Design the worm of a play-free rotary drive. It moves a wheel on by one ball per turn. Lengths are from the point nearest the wheel's axis.
- Wheel: 24 balls of 11 mm at radius 64, its axis 84 mm from the worm's. Balls must be slightly preloaded in the mesh but enter and leave it unloaded.
- Bearings: two angular contact, 20 × 52 × 15 mm, at −71 to −56 and 76 to 91.
- Gear: 20 mm bore, from 91 to 122, with a 6 × 6 × 20 key centred at 106 and an M20 × 1 locknut outside it. The nut clamps gear and bearing together.
- Fitting: the worm slides in endways through the 52 mm bearing bore.
- Torque 6 Nm at up to 2,000 rpm; thrust 115 / 0.064 = 1.8 kN either way.
- It runs in oil.
- We mill on five axes and grind round parts; thread grinding would go outside.
- 600 a year.

A straight worm would touch one ball well. This one is waisted, 38 mm at the throat and 48 mm at the ends, so its groove follows the wheel. The threaded part is 50 mm long and spans about 46 degrees of the wheel. With balls every 15 degrees, about three lie in it. The 48 mm ends still pass the 52 mm bore.

The groove is a pointed arch that touches the ball 55 degrees from its root. It is cut 0.006 mm tight for preload. Beyond one turn either side of the throat it eases away, by 0.05 mm near the ends, so balls enter free.

I turn the worm from 31CrMoV9, mill the groove in house, nitride to 62 HRC and superfinish. With no quench the groove keeps its cut shape. The M20 thread is left soft so that it does not chip.

The 28 mm shank gives both bearings a shoulder. Journals are ground to 20.011 mm. The keyway leaves 16.5 mm of that, where 6 Nm makes about 6,000 / (π/16 × 16.5³) = 7 MPa.

The model, in CadQuery:

```python
"""Worm. The groove is the path of a ball while the worm turns once for each pocket of the wheel; its arch points away from the wheel's axis."""

from math import asin, cos, radians, sin
import cadquery as cq

K5 = 0.011
BALLS = 24
BALL_D = 11
BALL_R = 64
WORM_OFFSET = 84
ARCH_R = 0.53 * BALL_D
GROOVE_CONTACT = 55
PRELOAD, RUN_IN = 0.006, 0.05  # the groove is this much tight on the ball, and falls away at its ends so that balls enter unloaded
WORM_HALF, WORM_SHANK, WORM_BEARING, CENTRE_HOLE = 25, 28, (20, 52, 15), 4.6
FAR_SEAT = -71
NEAR_SEAT = 76
GEAR_Z = (108, 122)
WORM_END = 133
GEAR_KEY = (6, 6, 20, 3.5, 2.8)
GEAR_KEY_Z = 106


def polar(r, angle):
    return r * cos(radians(angle)), r * sin(radians(angle))


def section(*corners):
    """Half section of a turned piece; each corner is (diameter, z)."""
    return cq.Workplane("XZ").polyline([(d / 2, z) for d, z in corners]).close()


def key_outline(key, d, z):
    return cq.Workplane("YZ", origin=(d / 2 - key[3], 0, z)).slot2D(key[2], key[0], 90)


def arch(d, contact):
    """One flank of a pointed arch about a ball at the origin: its root on the x axis, where the ball touches, and its end."""
    x, y = polar(d / 2 - ARCH_R, contact)
    return (x + (ARCH_R**2 - y**2) ** 0.5, 0), polar(d / 2, contact), (0, y + (ARCH_R**2 - x**2) ** 0.5)


def worm_blank():
    d, journal, shoulder, end = WORM_BEARING[0], WORM_BEARING[0] + K5, FAR_SEAT + WORM_BEARING[2], GEAR_Z[1]
    shaft = section(
        (0, FAR_SEAT + 4), (CENTRE_HOLE, FAR_SEAT), (journal - 2, FAR_SEAT), (journal, FAR_SEAT + 1),
        (journal, shoulder), (WORM_SHANK, shoulder), (WORM_SHANK, NEAR_SEAT), (journal, NEAR_SEAT),
        (journal, end - 2.5), (d - 2, end - 2.5), (d - 2, end), (d, end),
        (d, WORM_END - 1), (d - 2, WORM_END), (CENTRE_HOLE, WORM_END), (0, WORM_END - 4),
    ).revolve(360, (0, 0), (0, 1))
    rim = WORM_OFFSET - (BALL_R + 1) * cos(asin(WORM_HALF / (BALL_R + 1)))
    thread = (
        cq.Workplane("XZ")
        .moveTo(rim, -WORM_HALF)
        .threePointArc((WORM_OFFSET - BALL_R - 1, 0), (rim, WORM_HALF))
        .lineTo(0, WORM_HALF)
        .lineTo(0, -WORM_HALF)
        .close()
        .revolve(360, (0, 0), (0, 1))
    )
    return shaft.union(thread)


root, contact, tip = arch(BALL_D - PRELOAD, GROOVE_CONTACT)
profile = (
    cq.Workplane("XY")
    .moveTo(*root)
    .threePointArc(contact, tip)
    .lineTo(-1, 0)
    .lineTo(tip[0], -tip[1])
    .threePointArc((contact[0], -contact[1]), root)
    .close()
    .val()
)
stations = []
for turn in range(-720, 721, 15):
    r = BALL_R + RUN_IN * (max(abs(turn) - 360, 0) / 180) ** 2
    path = cq.Plane(
        origin=(-r, 0, 0),
        xDir=(-1, 0, 0),
        normal=(0, WORM_OFFSET - polar(r, turn / BALLS)[0], r / BALLS),
    )
    stations.append(
        cq.Location((0, 0, 0), (0, 0, 1), turn)
        * cq.Location((WORM_OFFSET, 0, 0))
        * cq.Location((0, 0, 0), (0, 1, 0), turn / BALLS)
        * cq.Location(path)
    )
groove = cq.Solid.makeLoft([profile.moved(station) for station in stations])

result = (
    worm_blank()
    .cut(cq.Workplane(obj=groove))
    .cut(key_outline(GEAR_KEY, WORM_BEARING[0], GEAR_KEY_Z).extrude(GEAR_KEY[1]))
)
```
